- Job: lift a push button on a floor-cleaning robot back up after each press, and keep it from rattling.
- Datum: the floor of the round cup under the button, z = 0, on the button's axis.
- The cup is 18.3 mm across at its floor. In the middle is a 4.4 mm hole.
- The button's stem, about 4 mm thick, runs down the axis through that hole.
- The button's flat underside lies at z = 6.4 at rest and 5.3 when pressed. It is the roof of a hollow 14 mm across, whose rim is at z = 4.5 at rest.
- The whole press, with the electrical switch below, should feel like 2 to 3 N.
- Wet fingers and drips reach the cup; electronics lie under the hole. Indoors, 5 to 40 °C.
- 200,000 a year.

A metal spring would return the button, but it would leave the hole open to drips. One silicone cone does both jobs, and it stays soft over the temperature range. It is pressed in a plain two-plate mould, as nothing on it is undercut.

The foot is a ring 18 mm across and 1 mm high, which centres itself in the 18.3 mm cup. From there a wall of about 0.95 mm leans inward to a crown 8.4 mm across, well inside the button's hollow even when that comes down. The crown's 5.2 mm bore leaves about 0.6 mm round the stem.

The dome is 6.7 mm high in a space of 6.4, so it is always squeezed by 0.3 mm. That takes out the rattle and keeps both rings closed on their seats. A full press adds 1.1 mm. The force depends on how the wall buckles and is to be tested against the 2 to 3 N.

CAD program (build123d, mm):

```python
"""Button dome. Heights count from the ground under the robot: the cup's floor, z = 0 in the brief, is at z = 72 here."""

import math
from build123d import *

Z_TOP = 80
Z_BUTTON_SEAT = 72


def sin(angle):
    return math.sin(math.radians(angle))


def cos(angle):
    return math.cos(math.radians(angle))


def tan(angle):
    return math.tan(math.radians(angle))


def polar(r, angle, at=(0, 0)):
    return at[0] + r * cos(angle), at[1] + r * sin(angle)


def bearing_to(a, b):
    return math.degrees(math.atan2(b[1] - a[1], b[0] - a[0]))


def closed(turns):
    """A face bounded by corners (point,) and arcs (start, middle, end), joined by straight lines."""
    edges = []
    for turn, after in zip(turns, turns[1:] + turns[:1]):
        if len(turn) == 3:
            edges.append(Edge.make_three_point_arc(*turn))
        if math.dist(turn[-1], after[0]) > 1e-6:
            edges.append(Edge.make_line(turn[-1], after[0]))
    return Face(Wire(edges))


def poly(*corners):
    """A polygon of (x, y), or (x, y, radius) for a rounded corner."""
    turns = []
    for before, corner, after in zip(corners[-1:] + corners, corners, corners[1:] + corners[:1]):
        if len(corner) == 2 or not corner[2]:
            turns.append((corner[:2],))
            continue
        back, on = bearing_to(corner, before), bearing_to(corner, after)
        half = ((on - back + 180) % 360 - 180) / 2
        leg, crown = corner[2] / abs(tan(half)), corner[2] / abs(sin(half)) - corner[2]
        turns.append((polar(leg, back, corner), polar(crown, back + half, corner), polar(leg, on, corner)))
    return closed(turns)


def turned(profile, at=(0, 0), start=0, sweep=360):
    """A profile in (radius, z), revolved about the upright through at."""
    return Solid.revolve(profile.moved(Plane.XZ.location), sweep, Axis.Z).moved(Pos(*at) * Rot(0, 0, start))


def turn(profile, at=(0, 0), start=0, sweep=360, mode=Mode.ADD):
    add(turned(profile, at, start, sweep), mode=mode)


top = Z_TOP - 1.6 + 0.3
with BuildPart() as dome:
    turn(poly((7.4, Z_BUTTON_SEAT), (9, Z_BUTTON_SEAT), (9, Z_BUTTON_SEAT + 1), (7.8, Z_BUTTON_SEAT + 1), (4.2, top - 1.6), (4.2, top), (2.6, top), (2.6, top - 1.2)))

result = dome.part
```
